- Base of a microscope chip holder. It lies on a flat stage area of 155 x 100 mm and carries four clip posts. Nothing may project below it.
- Datum: plate centre, top face. Posts stand at x = ±62, y = ±37 mm.
- At x = -62: M3 screws from below, heads 5.7 mm across and 1.65 mm high, each on a 7 x 0.5 mm washer.
- At x = +62: M4 x 16 screws from below, heads 7.6 mm across and 2.2 mm high. Their ends must stand at least 13.5 mm above the top face.
- Each screw clamps with up to 500 N. A 40 N knock can hit a post 19.5 mm above the top.
- Slides up to 76 x 50 mm lie on top, centred on x = -17.5, y = -0.5, and need an opening of at least 20 mm beneath.
- 4 to 50 °C, water and mild detergent. At most 80 g.
- 300 a year.

The mass limit and the washing point to clear acrylic. At 140 x 90 x 5 mm it weighs 71 g and leaves 8 mm from each post's axis to the edges.

The thickness comes from the screws. A counterbore 2.7 mm deep sinks the taller head by 0.5 mm, and the 2.3 mm floor left above it lets the M4 screw stand 13.7 mm proud. A 3 mm sheet would have only 0.3 mm of floor.

The holes are plain clearance, 3.4 and 4.5 mm, because threads in acrylic strip or crack. The counterbores are flat, since a countersunk head would wedge the hole open. Clamping gives about 17 MPa, and the knock roughly doubles that at one edge, against a compressive strength near 100 MPa.

The outline, with 5 mm corners, and the 25 mm window are laser-cut from sheet. The holes and counterbores are milled from the underside, because they need flat floors. Annealing afterwards relieves the cut edges.

The model, in FreeCAD:

```python
"""Plate. The origin is at its centre on the underside, so the brief's datum, the top face, is at z = 5."""

import FreeCAD as App
import Part
from FreeCAD import Vector

PLATE_L, PLATE_W, PLATE_T, CORNER_R = 140, 90, 5, 5
WINDOW_D, WINDOW_TO_END, WINDOW_TO_BACK = 25, 75, 33
WINDOW_AT = (PLATE_L / 2 - WINDOW_TO_END - WINDOW_D / 2, PLATE_W / 2 - WINDOW_TO_BACK - WINDOW_D / 2)
POST_INSET = 8
POST_X, POST_Y = PLATE_L / 2 - POST_INSET, PLATE_W / 2 - POST_INSET
FIXED_AT = [(-POST_X, POST_Y), (-POST_X, -POST_Y)]
STUD_AT = [(POST_X, POST_Y), (POST_X, -POST_Y)]
POST_HOLE_D, STUD_HOLE_D = 3.4, 4.5  # M3 and M4 clearance: the acrylic is only clamped, and carries no thread
COUNTERBORE_D, FLOOR_T = 8, 2.3  # flat seats from below that sink the screws' heads
FLOOR_Z = PLATE_T - FLOOR_T

plate = Part.makeBox(PLATE_L, PLATE_W, PLATE_T, Vector(-PLATE_L / 2, -PLATE_W / 2, 0))
corners = [e for e in plate.Edges if abs(e.CenterOfMass.z - PLATE_T / 2) < 1e-6]
plate = plate.makeFillet(CORNER_R, corners)
plate = plate.cut(Part.makeCylinder(WINDOW_D / 2, PLATE_T, Vector(*WINDOW_AT, 0)))
for x, y in FIXED_AT:
    plate = plate.cut(Part.makeCylinder(POST_HOLE_D / 2, PLATE_T, Vector(x, y, 0)))
for x, y in STUD_AT:
    plate = plate.cut(Part.makeCylinder(STUD_HOLE_D / 2, PLATE_T, Vector(x, y, 0)))
for x, y in FIXED_AT + STUD_AT:
    plate = plate.cut(Part.makeCylinder(COUNTERBORE_D / 2, FLOOR_Z, Vector(x, y, 0)))

result = plate
Part.show(result)
```
